A welding robot stands on a pedestal: a 200 mm square steel column, 351 mm tall, on a 390 mm square floor plate. A gusset in the middle of each side stiffens the corner between them.

- Meets the column's flat wall and the plate's top face at 90°.
- The plate reaches 95 mm beyond the column; leave room at its edge to join the gusset all round.
- A weld bead up to 7 mm high already fills the corner.
- Other stiffeners take the top 105 mm of the column.
- Tipping moment at the floor: 2 kN m, from any side.
- Indoor use, knocked by pallet trucks.
- 1,600 a year.

The gusset joins two mild steel parts, so it is S235 too, laser cut from 10 mm plate and welded in. It reaches 86 mm along the floor plate, which leaves 9 mm at the edge for the weld, and 155 mm up the column, well below the upper stiffeners.

If the two gussets in line took the whole 2 kN m, the force at each foot would be 2,000 / 0.296 m = 6.8 kN. Over 76 x 10 mm that is 9 MPa. Stiffness is the aim, and strength follows.

The inner corner is cut off by 10 mm to pass the column's bead. Both outer tips end in a 6 mm flat, because a sharp point would burn away in welding. The part is flat and the same from both sides, so there is no left or right version.

The part in build123d (millimetres):

```python
"""Foot gusset, drawn lying flat. From the corner of column and floor plate, x runs out along the plate and y up the column; z is the thickness."""

from functools import cache
from build123d import *

def up(z, x=0, y=0):
    return Plane((x, y, z), (1, 0, 0), (0, 0, 1))


def outline(plane, corners, radius=0):
    """A sketch through corners, rounded by radius."""
    with BuildSketch(plane) as sketch:
        with BuildLine():
            if radius:
                FilletPolyline(*corners, radius=radius, close=True)
            else:
                Polyline(*corners, close=True)
        make_face()
    return sketch.sketch


def prism(plane, corners, depth, radius=0, mode=Mode.ADD):
    extrude(outline(plane, corners, radius), depth, dir=plane.z_dir, mode=mode)


GUSSET_T = 10
FOOT_GUSSET = (86, 155)


def gusset(reach, height):
    with BuildPart() as part:
        prism(up(0), [(10, 0), (reach, 0), (reach, 6), (6, height), (0, height), (0, 10)], GUSSET_T)
    return part.part


@cache
def make_foot_gusset():
    return gusset(*FOOT_GUSSET)


result = make_foot_gusset()
```
